- Removable cover over the rear of a drone's pod, above a petrol engine. It also carries the engine's air intake on its crown.
- Datum: the seam plane with the lower tub is z = 0; y runs aft in it.
- The pod's fixed sides end at y = 601, 344 wide and 60 high. The wing's middle lies over them and makes up the crown, 87 high; it ends at y = 599 to 601. The tub's rim is 344 wide there, 314 at y = 740 and 228 at its end, y = 880. The propeller's hub starts at y = 913.
- To fix it to: a hoop inside the front edge, y = 605 to 620, and a strip inside each side, y = 656 to 835, up to z = 17.
- Cylinder shrouds reach x = ±130, z = 21 at y = 763. Cylinders run at up to 250 °C; a 2 mm felt lining is bonded inside.
- Passing through the crown: a 38 mm engine pipe at y = 800, which shakes; a 3 mm lead at x = 74, y = 762; a driver for two screws with 7 mm heads at x = ±64.5, y = 706.
- Sun, rain, petrol vapour. 60 a year.

This is a shallow shell, open below, and at 60 a year it suits vacuum forming in a hollow mould, which gives the outside its smooth face. I use 1.9 mm polycarbonate; the felt keeps the engine's heat off it. Petrol vapour crazes bare polycarbonate, above all round the screws, so it is painted white inside and out, cut edges too, with fuel-proof polyurethane. The flanks lean in 1.5° so that it leaves the mould.

It starts at y = 602, 1 mm behind the fixed sides and 1 to 3 mm behind the wing's middle, flush with the sides and with the wing's crown, and follows the tub's rim to y = 880. The crown falls from 87 to 23 mm there, and the end stays open for the cooling air.

Ten 3.9 mm holes take 3.5 mm tapping screws: four round the hoop at y = 617, and three into each strip at y = 670, 740 and 815. The engine's pipe gets a 52 mm hole, which leaves 7 mm all round for its shaking. The lead and the two screw heads get 10 mm holes. All openings are routed or drilled after forming.

The model, in CadQuery:

```python
"""Engine cowl."""

import math
import cadquery as cq

BOND = 0.1
COWL_WALL = 1.9
DRAFT = math.tan(math.radians(1.5))
SEAM_Y, SEAM_Z, SEAM_RISE = -238, 566, 4
RISE = math.radians(SEAM_RISE)
POD_NOSE, COWL_FRONT, POD_TAIL, BELLY_Z = -780, 602, 880, 316
POD_ROWS = [  # y, half width, belly and crown above the floor, fullness below and above the seam
    (POD_NOSE, 0, 511.6, 511.6, 2.6, 2.2),
    (-768, 37, 420, 536, 2.8, 2.2),
    (-730, 74, 372, 584, 3, 2.3),
    (-650, 114, 340, 646, 3.2, 2.4),
    (-520, 149, 324, 688, 3.5, 2.8),
    (-340, 170, 318, 708, 3.8, 3.2),
    (-160, 176, BELLY_Z, 714, 4, 3.8),
    (0, 176, BELLY_Z, 720, 4, 4.2),
    (220, 176, BELLY_Z, 733, 4, 4.2),
    (400, 176, BELLY_Z, 721, 4, 4.2),
    (580, 173, BELLY_Z, 698, 4, 4),
    (740, 157, 380, 677, 3.3, 3.2),
    (POD_TAIL, 114, 500, 650, 2.6, 2.6),
]
COWL_SCREW_Y, COWL_SCREW_ANGLES = 617, (15, 52, 128, 165)
STRIP_SCREW_Y = (670, 740, 815)
STRIP_SCREW_ANGLE = 9
INLET_Y = 557
AIR_BOX_Y = 432
INTAKE_SCREWS = 129
INTAKE_SCREW_Y = 30
THROTTLE_SPIGOT = (38, 22)


def faired(rows):
    """A smooth curve through rows (station, values...) that never overshoots them, and starts round."""
    def along(s):
        return math.sqrt(max(s - rows[0][0], 0))

    at = [along(row[0]) for row in rows]
    rates = [[(v - u) / (t - s) for u, v in zip(a[1:], b[1:])] for a, b, s, t in zip(rows, rows[1:], at, at[1:])]
    slopes = [rates[0], *([2 * p * q / (p + q) if p * q > 0 else 0 for p, q in zip(a, b)] for a, b in zip(rates, rates[1:])), rates[-1]]

    def values(station):
        k = min(max(sum(s <= along(station) for s in at) - 1, 0), len(rows) - 2)
        h = at[k + 1] - at[k]
        t = min((along(station) - at[k]) / h, 1)
        return [(1 + 2 * t) * (1 - t) ** 2 * a + t * (1 - t) ** 2 * h * p + t * t * (3 - 2 * t) * b + t * t * (t - 1) * h * q
                for a, b, p, q in zip(rows[k][1:], rows[k + 1][1:], slopes[k], slopes[k + 1])]

    return values


def stations(start, end, step):
    """Even stations."""
    count = max(round((end - start) / step), 1)
    return [start + (end - start) * k / count for k in range(count + 1)]


def normals(rings, i):
    """Outward unit normals along ring i."""
    ring, before, after = rings[i], rings[max(i - 1, 0)], rings[min(i + 1, len(rings) - 1)]
    last = len(ring) - 1
    spans = [(max(j - 1, 0), min(j + 1, last)) for j in range(len(ring))]
    ways = [(ring[b] - ring[a]).cross(q - p).normalized() for (a, b), p, q in zip(spans, before, after)]
    sign = math.copysign(1, ways[last // 2].dot(ring[last // 2] - (ring[0] + ring[last]) * 0.5))
    return [way * sign for way in ways]


def inset(rings, depth):
    return [[p - n * depth for p, n in zip(ring, normals(rings, i))] for i, ring in enumerate(rings)]


def sliced(a, b, y):
    """The ring at station y on the straight lines through rings a and b."""
    return [p + (q - p) * ((y - p.y) / (q.y - p.y)) for p, q in zip(a, b)]


def half_body(rings, skirt=None):
    """The solid through the rings, flat at their rims, or running on past them by skirt."""
    wires = []
    for ring in rings:
        back = [ring[-1], ring[-1] + skirt, ring[0] + skirt, ring[0]] if skirt else [ring[-1], ring[0]]
        skin = cq.Edge.makeSpline(ring, parameters=list(range(len(ring))))
        wires.append(cq.Wire.assembleEdges([skin, *(cq.Edge.makeLine(a, b) for a, b in zip(back, back[1:]))]))
    return cq.Workplane(obj=cq.Solid.makeLoft(wires))


def run_out(rings, depth, past):
    """The rings moved in by depth, and drawn out by past at each open end."""
    moved = inset(rings, depth)
    front = sliced(moved[0], moved[1], rings[0][0].y - past)
    tail = sliced(moved[-2], moved[-1], rings[-1][0].y + past)
    return [front, *moved[1:-1], tail]


def shell(rings, wall):
    """A formed half shell, open downward."""
    return half_body(rings).cut(half_body(run_out(rings, wall, 2), cq.Vector(0, 0, -5)))


pod_row = faired(POD_ROWS)
ON_POD = cq.Plane(origin=(0, SEAM_Y, SEAM_Z), xDir=(1, 0, 0), normal=(0, -math.sin(RISE), math.cos(RISE)))


def pod_point(y, angle):
    """On the pod at station y, angle degrees round from the left seam, over the top."""
    half, _, crown, _, full = pod_row(y)
    seam = SEAM_Z + y * math.sin(RISE)
    high = (crown - seam) / math.cos(RISE) - BOND
    c, s = math.cos(math.radians(angle)), math.sin(math.radians(angle))
    r = (abs(c) ** full + abs(s) ** full) ** (-1 / full)
    return cq.Vector(r * c * (half - DRAFT * abs(high) * r * s), y, BOND + high * r * s)


def on_pod(y, angle):
    """A place on the skin, in the pod's frame: z out of it, x aft."""
    aft = (pod_point(y + 1, angle) - pod_point(y - 1, angle)).normalized()
    out = aft.cross(pod_point(y, angle + 0.1) - pod_point(y, angle - 0.1)).normalized()
    return cq.Plane(origin=pod_point(y, angle), xDir=aft, normal=out)


def cowl_rings():
    return [[pod_point(y, 180 * k / 28) for k in range(29)] for y in stations(COWL_FRONT, POD_TAIL, 25)]


def drill(place, d=3.9, reach=12):
    return cq.Workplane(place).workplane(offset=-reach).circle(d / 2).extrude(2 * reach).val()


def cowl_holes():
    """Four into the hoop on the firewall, and three into the strip along each side."""
    hoop = [on_pod(COWL_SCREW_Y, angle) for angle in COWL_SCREW_ANGLES]
    strips = [on_pod(y, angle) for angle in (STRIP_SCREW_ANGLE, 180 - STRIP_SCREW_ANGLE) for y in STRIP_SCREW_Y]
    return cq.Workplane("XY").newObject([drill(place) for place in (*hoop, *strips)])


def cowl_windows():
    inlet_y = ON_POD.toLocalCoords(cq.Vector(0, INLET_Y, 668)).y
    screw_y = ON_POD.toLocalCoords(cq.Vector(0, AIR_BOX_Y + INTAKE_SCREW_Y, 680)).y
    return (
        cq.Workplane("XY")
        .moveTo(0, inlet_y).circle(THROTTLE_SPIGOT[0] / 2 + 7)
        .moveTo(74, 762).circle(5)  # for the throttle servo's lead
        .pushPoints([(s * INTAKE_SCREWS / 2, screw_y) for s in (-1, 1)]).circle(5)  # for the air box's screws
        .extrude(120)
    )


result = shell(cowl_rings(), COWL_WALL).cut(cowl_windows()).cut(cowl_holes())
```
